- Product: a telescopic lift tower. Its fixed mast has two upright steel channels, open outward, in which the moving car's rollers run. This part joins them.
- Datum: the channels' foot, and the plane of their rear edges.
- Channels: 650 mm long, 40 x 20 x 4 mm, 8 mm outside bend radius, backs 53 mm apart.
- Load: four rollers, 2,100 N each, pressing forward or back on the channels' flanges about 14 mm outside the backs, anywhere along the travel, which brings the lowest rollers' axles down to 15.5 mm above the foot. They twist the channels.
- A strap roller, 24 mm across, turns 22 mm above the foot and 12.5 mm behind the rear plane. The strap leaves its front side, downward, between the channels.
- At the top a limit plate moves between the channels, down to 3 mm below their ends.
- A winch case stands behind and needs a closed front. Its two side plates, 4 mm thick and 56 mm apart, are welded onto the channels' rear bends, from 1 to 343 mm above the foot.
- Damp, salt. 1,500 a year.

The rollers push beside the channels' backs, so each tries to turn its channel: 2,100 N x 14 mm is 29 Nm. Something has to tie the two together along their whole working length. A flat plate at the rear edge does it for all but the lowest 24.5 mm of the rollers' run, and closes the winch case as well, but for its lowest 39 mm, which the moving car's own web screens from the front, raised or lowered. Down there the strap is in the way, and the case's side plates have to share the twist; the test must load the rollers at their lowest place too.

The twist bends the plate across its width, so thickness counts squared. I take 4 mm S355, as thick as the channels themselves. I estimate a peak of about 190 MPa, to be tested; 3 mm would raise it 1.8 times, close to yield.

The plate is 54.7 mm wide, a little more than the gap, so its edges reach into the channels' rounded corners and leave a good groove for the weld. This seam is made, and kept flush, before the case's side plates go on, as they stand over the groove. It starts 40 mm above the foot, 6 mm over the strap roller, and stops 10 mm below the top, 7 mm clear of the limit plate. It is a laser-cut rectangle without holes.

The part in CadQuery (millimetres):

```python
"""Mast web. Of the tracks' own sheet: it holds them against the rollers' twist, and closes the front of the housing.

Drawn lying down: y runs up the plate from its lower edge, 40 mm above the channels' foot; z runs forward from its rear face, 0.4 mm in front of the plane of their rear edges.
"""

import cadquery as cq

CAR_W = 165
CAR_T = 3
CAR_TOP = 888
TRACK_H = 20
TRACK_T = 4
AXLE_PLATE_T = 5
NEST = TRACK_H + 1.5 + AXLE_PLATE_T  # from one member's track to the next
MIDDLE_X = CAR_W / 2 - CAR_T - NEST
MAST_X = MIDDLE_X - NEST
WEB_TOP = CAR_TOP - 10
MAST_WEB_Z = 278
MAST_LAP = 0.86

result = cq.Workplane("XY").box(
    2 * (MAST_X + MAST_LAP), WEB_TOP - MAST_WEB_Z, TRACK_T, centered=(True, False, False)
)
```
